- A screwed ring that keeps a round window, or a blind cap of the same size, in the end of an underwater housing. Water pressure seats both; the ring only stops them falling out in air.
- Housing: aluminium 6061, 44 mm across, with an M44 × 1 outside thread 10 mm long up to its end face. The window is 34 mm across and lies 0.2 mm below that face.
- Behind the 5.8 mm glass, at 2.4 mm, is a light source 9 mm across that shines 60° to either side. Its beam must get out.
- The blind cap has a boss 20 mm across, which stands 6 mm out of the housing and carries a cable fitting 18.5 mm over its corners.
- Sea water. Three per vehicle, 90 a year.

Since pressure does the holding, a thin-lipped ring is enough, turned from the same aluminium as the housing so that the two make no galvanic pair.

The opening settles the shape. From the source's edge, a 60° ray gains 4.2 mm in air, 4.1 in the glass and 1.9 in the water before the lip's chamfer, and so passes at a radius of about 14.6 mm. A 29 mm opening with a 1 mm chamfer cuts next to nothing off the beam. It also clears the cap's boss and fitting, so one ring serves both uses.

The lip is 3 mm thick and covers 2.5 mm of the window's rim. It stops on the housing's end face, which leaves the glass its 0.2 mm and never squeezes it.

The skirt is 50 mm across and covers the full 10 mm of thread. A relief in the last 2.5 mm before the lip lets the threading tool run out and the ring close fully.

The model, in FreeCAD:

```python
"""Lamp bezel. z = 0 is the window's inner face, 6 mm behind the housing's end face, and z points out of the housing.
GLASS_T is the 5.8 mm glass and the 0.2 mm over it."""

import FreeCAD as App
import Part
from FreeCAD import Vector

TUBE_D = 44
GLASS_T = 6


def section(*points):
    """The half section of a turned piece: (r, z), or (r, z, chamfer)."""
    corners = []
    for before, point, after in zip(points[-1:] + points[:-1], points, points[1:] + points[:1]):
        here = Vector(point[0], 0, point[1])
        if len(point) > 2:
            for p in (before, after):
                direction = Vector(p[0], 0, p[1]) - here
                direction.normalize()
                corners.append(here + direction * point[2])
        else:
            corners.append(here)
    return Part.Face(Part.makePolygon(corners + corners[:1]))


r = TUBE_D / 2
bezel = section(
    (r, -4),
    (r + 3, -4, 0.5),
    (r + 3, GLASS_T + 3, 1.5),
    (14.5, GLASS_T + 3, 1),
    (14.5, GLASS_T),
    (r + 0.2, GLASS_T),
    (r + 0.2, GLASS_T - 2.5),
    (r, GLASS_T - 2.5),
).revolve(Vector(0, 0, 0), Vector(0, 0, 1), 360)

result = bezel
Part.show(result)
```
